- Top half of a child's floor robot; carries its main board and speaker. 200,000 a year, indoors.
- Origin: centre of the joint plane; y forward, z up; mm.
- Lower half: 92 × 83 outline, lip 89.5 × 80.5 outside and 2 high. 2.6 mm screws come from below at (±35.5, ±31.5), entering at z 15.5.
- Board: top at z 20.5, screws at (±9, −9) and (±9.5, 27.5); a 1.5 flange lies over the front pair.
- Through the roof: button 9.8 at centre; four lenses 7.4 at radius 14.3, with 1.8 tails inward to radius 8.3; dome 11.5 at y 27.5.
- Speaker: 23 across at (27.3, −13.5), face at z 27.
- Front wall: 4 mm sensor views at x ±3.5, z 6.5; 2 mm eye studs at x ±22, z 5.5 and 15.5.
- Rear: door 50 wide up to z 14.5, its 8.6 ear up to z 23.
- A front trim (the surround) slides down at x ±38.5. Its two hooks, 5.5 wide and 1.5 thick, pass through the roof at x ±28.5 to ±30, y 32, and catch at z 20.5.
- Held from above: battery box, 52 wide, y −38.5 to −26, top at z 15.6, its nut lug 10.6 wide, back to y −32.3 and up to z 24; object board, 24 wide, y 34.5 to 36.1, top at z 13; two gearboxes, x ±30.5 to ±42.7, top at z 20.3; their 7 mm axle bearings in the side walls at y 11.5, z −8.5.
- Load: 150 N on top.

The shell must carry a leaning child and hold many parts in place, so I mould it in ABS with 2.5 mm walls and an 11 mm radius along the roof's sides.

- **Joint:** a rebate takes the lip with 0.15 mm play a side.
- **Screws:** 5.6 mm bosses hang from the roof to each screw level, with 2.15 mm pilots for the 2.6 mm thread. The front board bosses end 1.5 mm higher, to leave room for the flange.
- **Mould:** walls have 1 degree of draft. The door opening starts at the joint and narrows upward, so the core forms it without a slide. The holes in the front wall do need one. The two dovetail rails for the trim run with the pull.
- **Roof:** the button sits in a dish 1.4 mm deep, where a finger finds it. A ring locates the speaker under three slots of 13.6 × 1.5 mm. There are also two blind sockets, 5.2 mm across.

CAD program (CadQuery, mm):

```python
"""Upper shell. Heights are above the floor; the brief's joint plane is at z 37.5 here."""

import math
import cadquery as cq

WALL, THIN, RIB, PLAY, FLOAT = 2.5, 1.5, 1.2, 0.1, 0.2
DRAFT, RIB_DRAFT = 1, 0.5
PILOT_D = 2.15
PILOT_L = 9
CLEAR_D = 2.9
BOSS_D = 5.6
WIDTH, DEPTH, BOTTOM, TOP, TOP_R, EDGE_R = 92, 83, 6.5, 68.5, 11, 6
SEAM = (BOTTOM + TOP) / 2
ROOF = TOP - WALL
LIP_H = 2
LIP_PLAY = 0.15
POST_Z = 53
BULKHEAD_Y = 1
POSTS = [(x, y) for x in (-35.5, 35.5) for y in (-31.5, 31.5)]  # shell screws, from below
SOCKET_D, SOCKET_H, SOCKETS = 5.2, 2.5, [(x, -31.5) for x in (-27, 27)]
SLOT_AT, SLOT_L, SLOT_W, SLOT_PITCH = (27.3, -14.5), 13.6, 1.5, 3.7
SPEAKER_AT = (27.3, -13.5)
SPEAKER_D = 23
SPEAKER_Z = 64.5
HOOD_Z = 58
HOOK_X = 30
HOOK_Y = 32
HOOK_Z = 58
HOOK_W = 5.5
RAIL_X = 38.5
RAIL_W = 5
RAIL_H = 1.8
LENS_D, LENS_R, TAIL_R, TAIL_W = 7.4, 14.3, 8.3, 1.8
DOME_D = 11.5
DOME_Y = 27.5
BUTTON_D, DISH_D, DISH_H = 9.8, 15, 1.4
BUTTON_Z = 65
BUTTON_PLAY = 0.4
FLANGE = 1.2
DOME_SCREW_X, DOME_LIFT = 9.5, 0.3
EYE_X = 22
EYE_Z = 48
EYE_STUDS = [(0, -5), (0, 5)]
STUD_HOLE = 2.2
SENSOR_X = 3.5
SENSOR_Y = 34.5
SENSOR_Z = 44
MAIN_Z = 58
BUTTON_SCREWS, DOME_SCREWS = [(-9, -9), (9, -9)], [(-DOME_SCREW_X, DOME_Y), (DOME_SCREW_X, DOME_Y)]
MAIN_SCREWS = BUTTON_SCREWS + DOME_SCREWS
OBJECT_SIZE = (24, 13)
BAY_W, BAY_H, BAY_R, BAY_RIM, BAY_Z, EAR_W, EAR_UP = 50, 35, 2, 0.3, 34.5, 8.6, 21.7
BOX_Y = -38.5
BOX_W = 49
BOX_H = 34.2
BOX_DEEP = 11
DOOR_BOSS = 1.7
NUT_H = 2
NUT_DEEP = DOOR_BOSS + 2.5
AXLE_Y = 11.5
AXLE_Z = 29
MODULE = 0.5
SMALL = (10, 10, 12)
LARGE = (42, 50, 52)
CENTRES = [MODULE * (small + large) / 2 for small, large in zip(SMALL, LARGE)]
SPREAD = 10 * math.tau / (SMALL[2] + LARGE[2])  # whole pitches, so that a tooth meets a gap
SECOND_AT = (-CENTRES[2] * math.cos(SPREAD), CENTRES[2] * math.sin(SPREAD))
GEAR_ROOM = 14
BEARING_D = 7


def posts(spots, d, z0, z1, draft=RIB_DRAFT):
    """Round posts from height z0 to z1, narrowing by the draft."""
    high = abs(z1 - z0)
    axis = cq.Vector(0, 0, 1 if z1 > z0 else -1)
    if draft:
        post = cq.Solid.makeCone(d / 2, d / 2 - high * math.tan(math.radians(draft)), high, dir=axis)
    else:
        post = cq.Solid.makeCylinder(d / 2, high, dir=axis)
    return cq.Workplane(origin=(0, 0, z0)).pushPoints(spots).eachpoint(lambda loc: post.moved(loc), True)


def ribs(spots, x, y, z0, z1, draft=RIB_DRAFT):
    """Rectangular ribs from height z0 to z1, narrowing by the draft."""
    body = cq.Workplane("XY").pushPoints(spots).rect(x, y).extrude(abs(z1 - z0), taper=draft)
    if z1 < z0:
        body = body.mirror("XY")
    return body.translate((0, 0, z0))


def pair(x, y=0):
    return [(-x, y), (x, y)]


CENTRE = [(0, 0)]


def hull(grow=0, past=0):
    """Half the body as a solid, grown all round and run on past the seam."""
    flare = 2 * (grow + past * math.tan(math.radians(DRAFT)))
    return (
        ribs(CENTRE, WIDTH + flare, DEPTH + flare, SEAM - past, TOP + grow, draft=DRAFT)
        .faces(">Z").edges("|Y").fillet(TOP_R + grow)
        .faces("<Y or >Y").edges("not <Z").fillet(EDGE_R + grow)
    )


def door():
    x, y = BAY_W / 2, BAY_H / 2
    side = [(x - 0.2, -y), (x, SEAM - BAY_Z), (x - 0.15, y)]  # drafted from the seam
    plane = cq.Workplane("XZ", origin=(0, BOX_Y, BAY_Z))
    ear = (
        plane.center(0, BAY_H / 4)
        .slot2D(2 * (EAR_UP - BAY_H / 4) + EAR_W, EAR_W, 90)
        .extrude(2 * WALL)
    )
    return (
        plane.polyline(side + [(-u, v) for u, v in side[::-1]]).close().extrude(2 * WALL)
        .edges("|Y").filter(lambda e: abs(e.Center().z - BAY_Z) > y / 2).fillet(BAY_R)
        .union(ear)
        .edges("|Y")
        .filter(lambda e: abs(e.Center().x) < EAR_W and abs(e.Center().z - BAY_Z - y) < 0.1)
        .fillet(1)
    )


def open_bay(shell):
    """The door's opening in the rear wall, with a rounded rim."""
    rim = cq.selectors.BoxSelector(
        (-BAY_W / 2 - 1, -DEPTH / 2 - 1, SEAM + 1),
        (BAY_W / 2 + 1, 0.5 - DEPTH / 2, BAY_Z + EAR_UP + EAR_W / 2),
    )
    return shell.cut(door()).edges(rim).fillet(BAY_RIM)


def face_holes():  # for the sensors and the eyes' studs
    studs = [(x + u, z + v) for x, z in pair(EYE_X, EYE_Z) for u, v in EYE_STUDS]
    return (
        cq.Workplane("XZ", origin=(0, DEPTH / 2 - WALL - 1, 0))
        .pushPoints(pair(SENSOR_X, SENSOR_Z)).circle(2)
        .pushPoints(studs).circle(STUD_HOLE / 2)
        .extrude(-2 * WALL)
    )


def box_seat(z0, z1):
    """Ribs that cradle the battery box against the rear wall"""
    room = cq.Workplane("XY", origin=(0, BOX_Y, BAY_Z)).box(
        BOX_W + 2 * (THIN + PLAY), 2 * (BOX_DEEP + THIN + FLOAT), BOX_H + 2 * (THIN + PLAY)
    )
    return (
        ribs(pair(18.5, BOX_Y + 7), THIN, 18.5, z0, z1)
        .union(ribs(pair(24, SOCKETS[0][1]), 11, THIN, z0, z1))
        .cut(room)
    )


def inside_lip(play, z0, z1):
    return (
        cq.Workplane("XY", origin=(0, 0, z0))
        .box(WIDTH - WALL + play, DEPTH - WALL + play, z1 - z0, centered=(True, True, False))
        .edges("|Z").fillet(EDGE_R - (WALL - play) / 2)
    )


def bearing_seats():
    return cq.Workplane("YZ", origin=(0, AXLE_Y, AXLE_Z)).circle(BEARING_D / 2 + PLAY).extrude(WIDTH, both=True)


def rails():
    """Upright dovetails on the nose, on which the surround's legs slide"""
    plan = (
        cq.Sketch()
        .push([(RAIL_X, DEPTH / 2 + RAIL_H - (RAIL_H + 1) / 2)])
        .trapezoid(RAIL_W, RAIL_H + 1, 60, angle=180)
        .reset()
        .vertices(">Y").fillet(0.4)
    )
    return (
        cq.Workplane("XY", origin=(0, 0, SEAM))
        .placeSketch(plan)
        .extrude(HOOD_Z - SEAM, taper=RIB_DRAFT)
        .mirror("YZ", union=True)
    )


def lens(play=0):
    tail = LENS_R - TAIL_R + play
    plane = cq.Workplane("XY", origin=(0, LENS_R, BUTTON_Z))
    return (
        plane.center(0, -tail / 2)
        .rect(TAIL_W + 2 * play, tail).extrude(TOP - BUTTON_Z)
        .faces("<Y").edges("|Z").fillet(0.4)
        .union(plane.circle(LENS_D / 2 + play).extrude(TOP - BUTTON_Z))
    )


root = ROOF + 0.5

# Box seat, ribs behind the door's nut, catches for the surround's hooks
shell = (
    box_seat(root, BAY_Z + BOX_H / 2 - 2)
    .union(ribs(pair((CLEAR_D + THIN) / 2, BOX_Y + NUT_DEEP + NUT_H + FLOAT + 4), THIN, 8, root, BAY_Z + EAR_UP - 2))
    .union(ribs(pair(HOOK_X + 2, HOOK_Y), 4, THIN, root, HOOK_Z))
)

# Ribs that hold the object board and the gearboxes down, bosses and speaker ring
shell = (
    shell.union(ribs([(0, SENSOR_Y + 3.2)], THIN, 7, root, SENSOR_Z + OBJECT_SIZE[1] / 2 + FLOAT))
    .union(ribs(pair(WIDTH / 2 - 6.5, BULKHEAD_Y), 13, THIN, root, AXLE_Z + SECOND_AT[1] + GEAR_ROOM + THIN + PLAY))
    .union(posts(POSTS, BOSS_D, root, POST_Z))
    .union(posts(BUTTON_SCREWS, BOSS_D, root, MAIN_Z))
    .union(posts(DOME_SCREWS, BOSS_D, root, MAIN_Z + DOME_LIFT + FLANGE))
    .union(posts(SOCKETS, SOCKET_D + 2 * RIB, root, TOP - SOCKET_H - THIN))
    .union(posts(CENTRE, DISH_D, root, BUTTON_Z + BUTTON_PLAY))
    .union(posts([SPEAKER_AT], SPEAKER_D + 2 * RIB, root, SPEAKER_Z - 2))
    .cut(posts([SPEAKER_AT], SPEAKER_D + 2 * PLAY, SPEAKER_Z - 2, SPEAKER_Z, draft=0))
    .cut(posts([SPEAKER_AT], SPEAKER_D - 2, SPEAKER_Z, root, draft=0))
    .intersect(hull(-WALL / 4))
    .union(hull().cut(hull(-WALL, LIP_H)))
    .union(rails())
    .cut(inside_lip(2 * LIP_PLAY, SEAM, SEAM + LIP_H + FLOAT))
    .union(
        ribs(pair((WIDTH - WALL) / 2, AXLE_Y), THIN, BEARING_D - 2 * PLAY, SEAM + LIP_H + 1, AXLE_Z + 2.5)
    )  # tongues on the bearings
    .cut(bearing_seats())
    .cut(posts(POSTS, PILOT_D, POST_Z, ROOF))
    .cut(posts(MAIN_SCREWS, PILOT_D, MAIN_Z, MAIN_Z + PILOT_L))
)
shell = open_bay(shell).cut(face_holes())

# Blind sockets and sound slots
slots = (
    cq.Workplane("XY", origin=(0, 0, ROOF))
    .center(*SLOT_AT)
    .rarray(SLOT_L, SLOT_PITCH, 1, 3)
    .slot2D(SLOT_L, SLOT_W)
    .extrude(WALL)
)
shell = shell.cut(posts(SOCKETS, SOCKET_D, TOP, TOP - SOCKET_H, draft=0)).cut(slots)
rims = [edge for rim in shell.faces(">Z").val().innerWires() for edge in rim.Edges()]
shell = shell.newObject(rims).fillet(0.35)
shell = shell.cut(
    ribs(pair(HOOK_X - WALL / 2, HOOK_Y), WALL, HOOK_W + 2 * FLOAT, TOP, ROOF, draft=0)
)  # for the hooks

# Lens, dome and button openings
for turn in range(0, 360, 90):
    shell = shell.cut(lens(PLAY).rotate((0, 0, 0), (0, 0, 1), turn))
shell = (
    shell.cut(posts([(0, DOME_Y)], DOME_D + 2 * PLAY, TOP, BUTTON_Z, draft=0))
    .cut(posts(CENTRE, BUTTON_D + 0.3, TOP, BUTTON_Z, draft=0))
    .cut(cq.Workplane(obj=cq.Solid.makeCone(BUTTON_D / 2, DISH_D / 2, DISH_H, pnt=cq.Vector(0, 0, TOP - DISH_H))))
)

result = shell
```
